Design the clockwise propeller (seen from above) for a three-inch racing quadcopter, 4,000 a year, to give about 2.8 N at 25,000 rpm from 0.03 N m. Taking its seating face as datum, it sits on an 8.6 mm shoulder round a 5 mm stud that stands 10.6 mm high, under a nut with a 9.4 mm flange that needs at least 4 mm of stud and clamps hubs from 5.5 mm up; a roof edge lies 14.5 mm above the seat, a fixed screw head ends 39.4 mm from the axis, and the next rotor of the same size turns 79.4 mm away. It will strike grass and gates, and is replaced when broken.

At 76 mm across, 3.4 remains between the discs and 1.4 to the screw. Three blades put more area into that disc than two.

Polycarbonate is chosen because it bends before it breaks, and 4,000 a year justifies a mould. The melt enters at the centre. Reaming the bore to 5.03 removes the gate and fits the stud.

The hub is 11 across, wider than the nut's flange, and 6.5 high, which leaves 4.1 mm of stud. It drafts 1 degree each way from mid-height. Seen from above, blades widen from about 9 mm at the hub to 13.6 near the tip. They are set at roughly 24 to 29 degrees, and thin from 1.6 to 1.2 with round edges, so the mould fills.

A blade of about 0.6 g, centred at 23 mm, pulls 0.0006 x 0.023 x 2,618² = 95 N. Over about 13.6 mm² at the root that is 7 MPa. The blade's centre lies about 0.6 above the root's, so the pull also bends the root by 95 x 0.6 = 57 N mm; thrust, about 0.93 N x 22 mm = 21 N mm, bends it the other way. The 57 alone, on a section modulus of about 3 mm³, adds 19 MPa. That makes 26 at most, against a yield of about 60 for polycarbonate. Fillets of 0.8 ease the joint. Thrust is to be tested.

The part in CadQuery (millimetres):

```python
"""Propeller CW. hand: 1 turns clockwise from above, -1 anticlockwise. The bore is reamed for the M5 stud, which takes the central gate away."""

import math
import cadquery as cq

PROP_D, BLADES, HUB_D, HUB_H, HUB_BORE, HUB_DRAFT, ROOT_R, TIP_R = 76, 3, 11, 6.5, 5.03, 1, 0.8, 1.5
BLADE = [  # radius, half width, height of the middle, drop from leading to trailing edge, thickness and camber (both along z)
    (1.5, 3.7, 3.1, 3.2, 2, 0.2), (6.5, 4.4, 3.2, 4.5, 1.8, 0.3), (11, 5.1, 3.4, 5.7, 1.6, 0.4), (17, 5.8, 3.6, 6.5, 1.5, 0.4),
    (24, 6.4, 3.7, 6.8, 1.45, 0.4), (31, 6.8, 3.7, 6.6, 1.4, 0.4), (39, 6.6, 3.9, 5.9, 1.35, 0.3)]
AEROFOIL = [(0, 0), (0.015, 0.5), (0.08, 0.86), (0.27, 1), (0.5, 1), (0.73, 0.92), (0.9, 0.72), (0.975, 0.4), (1, 0)]


def mean_point(row, share):
    """A place on a section's mean line, that share of the chord behind the leading edge."""
    radius, half, middle, drop, _, camber = row
    t = 2 * share - 1
    return cq.Vector(radius, half * t, middle - drop / 2 * t + camber * (1 - t * t))


def blade_section(row):
    """One closed curve from the trailing edge along the face, round the nose and along the back."""
    stations = [(-1, *station) for station in reversed(AEROFOIL[1:])] + [(1, *station) for station in AEROFOIL[:-1]]
    points = [mean_point(row, share) + cq.Vector(0, 0, side * row[4] * thickness / 2) for side, share, thickness in stations]
    parameters = [side * math.acos(1 - 2 * share) for side, share, _ in stations] + [math.pi]
    return cq.Wire.assembleEdges([cq.Edge.makeSpline(points, periodic=True, parameters=parameters)])


def make_blade():
    half = BLADE[-1][1] + 0.3
    corner = math.sqrt((PROP_D / 2) ** 2 - half ** 2)
    plan = (
        cq.Workplane("XY", origin=(0, 0, -HUB_H / 2))
        .moveTo(0, -half)
        .lineTo(corner, -half)
        .threePointArc((PROP_D / 2, 0), (corner, half))
        .lineTo(0, half)
        .close()
        .extrude(2 * HUB_H)
        .edges("|Z").edges(">X")
        .fillet(TIP_R)
    )
    loft = cq.Solid.makeLoft([blade_section(row) for row in BLADE])
    return cq.Workplane(obj=loft).intersect(plan)


hand = 1

blade, end = make_blade(), HUB_D / 2 - HUB_H / 2 * math.tan(math.radians(HUB_DRAFT))
blades = cq.Workplane("XY").polarArray(0, 0, 360, BLADES).eachpoint(lambda loc: blade.val().moved(loc))
hub = (
    cq.Workplane("XZ")
    .polyline([(0, 0), (end, 0), (HUB_D / 2, HUB_H / 2), (end, HUB_H), (0, HUB_H)])
    .close()
    .revolve(360, (0, 0, 0), (0, 1, 0))
    .rotate((0, 0, 0), (0, 0, 1), 180 / BLADES)
)
propeller = (
    hub.union(blades)
    .faces("%CONE").edges("%BSPLINE")
    .fillet(ROOT_R)
    .cut(cq.Workplane("XY").circle(HUB_BORE / 2).extrude(HUB_H))
)
if hand < 0:
    propeller = propeller.mirror("XZ")

result = propeller
```
